- Leads returning coolant down into a chiller's tank. Its mouth must stay submerged, so that the hoses outside remain full when the pump stops.
- Datum: outer face of the tank's top, on the axis of the return nipple.
- The nipple is stainless steel. It ends 3 mm below the datum, 12 mm across with a 6 mm bore.
- The level can sink to 72 mm below the datum before the unit stops. The tank's floor is at 133 mm.
- A cooling coil passes 14 mm from the axis on one side, and the tank's wall 14 mm on the other.
- Flow: 2.5 L/min of water-glycol, -10 to 25 °C. It should stir the tank.
- Needed: 2,000 a year.

The mouth has to lie deeper than 72 mm. A tube 80 mm long starts 3 mm down and ends at 83 mm, so 11 mm of coolant covers it at the lowest level. It still stands 50 mm off the floor, which leaves room for the jet to spread.

The bore matches the nipple's 6 mm, so there is no step in the flow. At 2.5 L/min the coolant leaves at 41,700 / 28.3 = 1,470 mm/s, about 1.5 m/s, which stirs the bath without a separate mixer.

Stainless steel 304 can be welded to the nipple and stands water-glycol. A wall of 1 mm gives 8 mm outside, 10 mm clear of both coil and tank wall. The piece is straight tube, sawn to length.

CAD program (CadQuery, mm):

```python
"""Dip tube. Ends under the level, so that the outside loop stays full when the pump stops.
Origin: on the axis at the tube's upper end, 3 mm below the outer face of the tank's top; z points up"""

import cadquery as cq

BORE = 6
DIP = 80
TUBE_D = 8

result = cq.Workplane("XY").circle(TUBE_D / 2).circle(BORE / 2).extrude(-DIP)
```
